This body carries an air gripper: a 20 mm piston works along its central z axis at up to 8 bar, and two jaws, 9.95 mm wide, swing 90° outward on 4 mm pins at x ±18.5, z 62, each pin taking up to 900 N. Measured from the base, it holds a 22 mm circlip at z 1.5, a 21 mm cap above it and a 19 mm rod bush at z 44 to 46.7; a guide with a 6 mm rib reaching y ±9 slides between z 48.1 and 73.8, and a cover lies at z 75. Outside, within 60 × 32 mm, it needs M5 threads with 7 mm seats at x ±17, z 43 on both wide faces and two in the base, two M5 air ports and grooves for two 4 mm magnetic switches; 800 are made a year.

Air, pivots and sliding ways must stay in line, so I cut them all in one piece of 6061-T6 bar: milled, cross-drilled, then bored on the lathe, which also takes the burrs off the air feeds. Hard anodising gives the bore and ways a wearing surface, and aluminium lets a magnet work the switches. The coat narrows the ways by 0.025 mm, so I mill them 6.025 mm wide; coated, they have the 6 mm drawn, and the guide's rib is ground 0.008 mm under their measured width.

The jaw slot is 10 mm wide. Below it a pocket runs down to z 47.9, 0.2 mm under the guide's lowest point. A 1.2 mm wall remains over the bush and backs it. The lower body is 44 mm wide, which would leave 1.5 mm outside the pivot pins; the head's curved ends reach 50 mm and leave over 4 mm beside the slot. The head is 27.6 mm thick against the body's 28, so a mounting plate clears it.

From the base the bore steps from 22 to 21 to 20 mm, with 30° lead-ins, so that seals pass the circlip groove and the lower feed uncut.

The model, in build123d:

```python
"""Housing."""

import math
from itertools import zip_longest
from build123d import *

PITCH = {2.5: 0.45, 3: 0.5, 4: 0.7, 5: 0.8, 6: 1}  # ISO 261 coarse threads
DRILL_POINT = 140
EDGE = 0.2  # edge break
LEAD = 0.3  # lead-in chamfer
SEAL_LEAD_ANGLE = 30  # lead-in of a bore that takes a seal, from its wall
BODY_W, BODY_T, BODY_H = 44, 28, 47.7
HEAD_W, HEAD_T, HEAD_TOP = 50, 27.6, 75
HEAD_END_R, HEAD_CORNER_R = 40, 0.5
SLOT_W, SLOT_Z = 10, 56
PIVOT_X = 18.5
PIVOT_Z = 62
PIVOT_HOLE = 3.98  # press fit for a DIN 5402 needle roller, which a flat ram drives in until it lands on the lower body
SEAT_D, SEAT_DEPTH = 7, 1.6  # 7 H8 for a ZBH-7 centring sleeve
MOUNT_M, MOUNT_X, MOUNT_Z, MOUNT_THREAD = 5, 17, 43, 9
BASE_MOUNT_Y, BASE_MOUNT_DRILL = 9.5, 11.2  # two threads on a diagonal of the base
SENSOR_X, SENSOR_TOP = 8.5, 44.6  # C-slots for 4 mm round proximity switches
SENSOR_D, SENSOR_MOUTH, SENSOR_CENTRE, SENSOR_MOUTH_DEPTH = 4.2, 3.4, 1.9, 3
GREASE_X, GREASE_Z = 5.5, 61.2
PLUG_M = 3
PLUG_THREAD = 4
PORT_X, PORT_Z = 15, 15.5
PORT_M, PORT_THREAD, PORT_DRILL = 5, 5.5, 7.5  # M5 ports (ISO 16030) in the rear face
JET_DEPTH = 8.2
GALLERY_Y = -3
GALLERY_M = 4
GALLERY_THREAD = 4.2
GALLERY_PAST = 1.5
OPEN_FEED_Z = 5.6
CLOSE_FEED_Z = 36  # cross drilling and plug in the right side
FEED_D, FEED_DRILL, FEED_DEPTH = 1, 9, 13
BORE = 20
CLIP_BORE, CAP_BORE, CAP_BORE_TOP = 22, 21, 6.15  # stepped, so that the cap's ring passes the clip groove, and the piston's the feed, without touching
CLIP_GROOVE_D, CLIP_GROOVE_W, CLIP_Z = 23, 1.1, 1.5  # DIN 472 22 x 1
BUSH_BORE, BUSH_TOP, BUSH_FLANGE = 19, 46.7, 2.7
ROD_HOLE = 7.3  # in the wall over the bush, which backs the rod seal
POCKET_L, POCKET_R, POCKET_FLOOR = 41.6, 4.2, 47.9  # room in the head for the guide and the jaws' arms
WAY_W, WAY_L, WAY_R, WAY_MOUTH = 6, 23.4, 2.6, 0.5  # a way in each wall of the slot takes the guide's side load; WAY_W is its width when coated
SCREW_M = 2.5
SCREW_X = 18.2
SCREW_Y = 10.1
SCREW_THREAD, SCREW_DRILL = 6.7, 8.2
CAP_D = 20.92
CAP_FLANGE_D = 21.7
CLIP_GROOVE_TOP = CLIP_Z + CLIP_GROOVE_W
BORE_TOP = BUSH_TOP - BUSH_FLANGE
SEAL_SLOPE = math.tan(math.radians(SEAL_LEAD_ANGLE))
SEAL_LEAD = LEAD / SEAL_SLOPE
CAP_LEAD, BORE_LEAD, BUSH_LEAD, CAP_CONE = ((wide - narrow) / 2 / SEAL_SLOPE for wide, narrow in ((CLIP_BORE, CAP_BORE), (CAP_BORE, BORE), (BORE, BUSH_BORE), (CAP_FLANGE_D, CAP_D)))
SENSOR_END = SENSOR_TOP - SENSOR_MOUTH / 2
SIDES = (1, -1)
SCREW_PLACES = [(i * SCREW_X, j * SCREW_Y) for i in SIDES for j in SIDES]
BASE_MOUNTS = [(i * MOUNT_X, -i * BASE_MOUNT_Y) for i in SIDES]
FEEDS = [(-1, OPEN_FEED_Z), (1, CLOSE_FEED_Z)]  # side, height
GALLERIES = [(-1, PORT_Z + GALLERY_PAST), (1, CLOSE_FEED_Z + GALLERY_PAST)]  # side, depth
UP = (Align.CENTER, Align.CENTER, Align.MIN)


def core(m):
    """Tap drill of a metric thread."""
    return round(m - PITCH[m], 2)


def front(x, z, t=BODY_T):
    return Plane((x, -t / 2, z), x_dir=(0, 0, 1), z_dir=(0, -1, 0)).location


def rear(x, z, t=BODY_T):
    return Plane((x, t / 2, z), x_dir=(0, 0, 1), z_dir=(0, 1, 0)).location


def flank(side, y, z):
    return Plane((side * BODY_W / 2, y, z), x_dir=(0, 0, 1), z_dir=(side, 0, 0)).location


def base(x, y):
    return Plane((x, y, 0), z_dir=(0, 0, -1)).location


def stepped_hole(*steps, point=True, mouth=0, sink=0):
    """The room of a hole that runs down from z = 0 in steps of (diameter, depth); mouth chamfers the first step and sink the second."""
    outline, top = [(0, 0)], 0
    for (d, depth), bevel in zip_longest(steps, (mouth, sink)[:len(steps)], fillvalue=0):
        if bevel:
            outline.append((d / 2 + bevel, -top))
        outline += [(d / 2, -top - bevel), (d / 2, -depth)]
        top = depth
    outline.append((0, -top - point * steps[-1][0] / 2 / math.tan(math.radians(DRILL_POINT / 2))))
    with BuildPart(mode=Mode.PRIVATE) as hole:
        with BuildSketch(Plane.XZ):
            Polygon(*outline, align=None)
        revolve(axis=Axis.Z)
    return hole.part


def head_outline():
    """Plan of the head and its cover: flat faces, curved ends."""
    with BuildSketch(mode=Mode.PRIVATE) as outline:
        Rectangle(HEAD_W + 2, HEAD_T)
        for side in SIDES:
            with Locations((side * (HEAD_W / 2 - HEAD_END_R), 0)):
                Circle(HEAD_END_R, mode=Mode.INTERSECT)
        fillet(outline.vertices(), HEAD_CORNER_R)
    return outline.sketch


with BuildPart() as housing:
    with BuildSketch(Plane.XY.offset(BODY_H)):
        add(head_outline())
    extrude(amount=HEAD_TOP - BODY_H)
    chamfer(housing.edges().group_by(Axis.Z)[-1], EDGE)
    Box(BODY_W, BODY_T, BODY_H, align=UP)

    # Jaw slot, and the pocket under it
    with BuildSketch(Plane.YZ):
        with BuildLine():
            Polyline((0, SLOT_Z), (SLOT_W / 2, SLOT_Z), (SLOT_W / 2, HEAD_TOP - LEAD), (SLOT_W / 2 + LEAD, HEAD_TOP), (0, HEAD_TOP))
            mirror(about=Plane.YZ)
        make_face()
    extrude(amount=HEAD_W, both=True, mode=Mode.SUBTRACT)
    with BuildSketch(Plane.XY.offset(POCKET_FLOOR)):
        RectangleRounded(POCKET_L, SLOT_W, POCKET_R)
    extrude(amount=SLOT_Z - POCKET_FLOOR, mode=Mode.SUBTRACT)

    # Ways for the guide, with their lead-in
    for floor, taper in ((POCKET_FLOOR, 0), (HEAD_TOP - LEAD, -45)):
        with BuildSketch(Plane.XY.offset(floor)):
            RectangleRounded(WAY_W, WAY_L, WAY_R)
        extrude(amount=HEAD_TOP - floor, taper=taper, mode=Mode.SUBTRACT)
    with BuildSketch(Plane.XY.offset(POCKET_FLOOR)) as mouths:
        Rectangle(WAY_W + 4 * WAY_MOUTH, SLOT_W + 2 * WAY_MOUTH)
        chamfer(mouths.vertices(), 2 * WAY_MOUTH)
    extrude(amount=HEAD_TOP - POCKET_FLOOR, mode=Mode.SUBTRACT)

    # Cylinder: clip groove, seat of the cap, bore and seat of the rod bush, each behind its lead-in; the rod's hole
    with BuildSketch(Plane.XZ):
        Polygon((0, 0), (CLIP_BORE / 2 + LEAD, 0), (CLIP_BORE / 2, SEAL_LEAD),
                (CLIP_BORE / 2, CLIP_Z), (CLIP_GROOVE_D / 2, CLIP_Z), (CLIP_GROOVE_D / 2, CLIP_GROOVE_TOP), (CLIP_BORE / 2, CLIP_GROOVE_TOP),
                (CAP_BORE / 2, CLIP_GROOVE_TOP + CAP_LEAD), (CAP_BORE / 2, CAP_BORE_TOP), (BORE / 2, CAP_BORE_TOP + BORE_LEAD),
                (BORE / 2, BORE_TOP - BUSH_LEAD), (BUSH_BORE / 2, BORE_TOP),
                (BUSH_BORE / 2, BUSH_TOP), (0, BUSH_TOP), align=None)
    revolve(axis=Axis.Z, mode=Mode.SUBTRACT)
    with Locations((0, 0, POCKET_FLOOR)):
        add(stepped_hole((ROD_HOLE, POCKET_FLOOR - BORE_TOP), point=False, mouth=EDGE), mode=Mode.SUBTRACT)

    # Sensor slots
    with Locations(*[base(side * SENSOR_X, SENSOR_CENTRE - BODY_T / 2) for side in SIDES]):
        add(stepped_hole((SENSOR_D, SENSOR_END)), mode=Mode.SUBTRACT)
    with BuildSketch(Plane.XZ.offset(BODY_T / 2)):
        with GridLocations(2 * SENSOR_X, 0, 2, 1):
            SlotOverall(2 * SENSOR_TOP, SENSOR_MOUTH, rotation=90)
    extrude(amount=-SENSOR_MOUTH_DEPTH, mode=Mode.SUBTRACT)

    # Mounting threads with their centring seats
    with Locations(*[face(side * MOUNT_X, MOUNT_Z) for side in SIDES for face in (front, rear)]):
        add(stepped_hole((SEAT_D, SEAT_DEPTH), (MOUNT_M, MOUNT_THREAD), (core(MOUNT_M), BODY_T / 2), point=False, mouth=EDGE, sink=EDGE), mode=Mode.SUBTRACT)
    with Locations(*[base(x, y) for x, y in BASE_MOUNTS]):
        add(stepped_hole((SEAT_D, SEAT_DEPTH), (MOUNT_M, MOUNT_THREAD), (core(MOUNT_M), BASE_MOUNT_DRILL), mouth=EDGE, sink=EDGE), mode=Mode.SUBTRACT)

    # Pivot holes, grease ports, cover threads
    for face, mouth in ((front, EDGE), (rear, LEAD)):  # the pins go in from the rear
        with Locations(*[face(side * PIVOT_X, PIVOT_Z, HEAD_T) for side in SIDES]):
            add(stepped_hole((PIVOT_HOLE, HEAD_T / 2), point=False, mouth=mouth), mode=Mode.SUBTRACT)
    with Locations(*[front(side * GREASE_X, GREASE_Z, HEAD_T) for side in SIDES]):
        add(stepped_hole((PLUG_M, PLUG_THREAD), (core(PLUG_M), HEAD_T / 2)), mode=Mode.SUBTRACT)
    with Locations(*[(x, y, HEAD_TOP) for x, y in SCREW_PLACES]):
        add(stepped_hole((SCREW_M, SCREW_THREAD), (core(SCREW_M), SCREW_DRILL)), mode=Mode.SUBTRACT)

    # Air: port, restrictor, drilling through to the front, gallery, feed into the cylinder. The left one opens, the right one closes
    with Locations(*[rear(side * PORT_X, PORT_Z) for side in SIDES]):
        add(stepped_hole((PORT_M, PORT_THREAD), (core(PORT_M), PORT_DRILL)), mode=Mode.SUBTRACT)
        add(stepped_hole((PLUG_M, JET_DEPTH + PLUG_THREAD), point=False), mode=Mode.SUBTRACT)
    with Locations(*[front(side * PORT_X, PORT_Z) for side in SIDES]):
        add(stepped_hole((PLUG_M, PLUG_THREAD), (core(PLUG_M), BODY_T - PORT_DRILL)), mode=Mode.SUBTRACT)
    for side, depth in GALLERIES:
        with Locations(base(side * PORT_X, GALLERY_Y)):
            add(stepped_hole((GALLERY_M, GALLERY_THREAD), (core(GALLERY_M), depth)), mode=Mode.SUBTRACT)
    with Locations(*[flank(side, GALLERY_Y, z) for side, z in FEEDS]):
        add(stepped_hole((PLUG_M, PLUG_THREAD), (core(PLUG_M), FEED_DRILL)), mode=Mode.SUBTRACT)
        add(stepped_hole((FEED_D, FEED_DEPTH)), mode=Mode.SUBTRACT)

result = housing.part
```
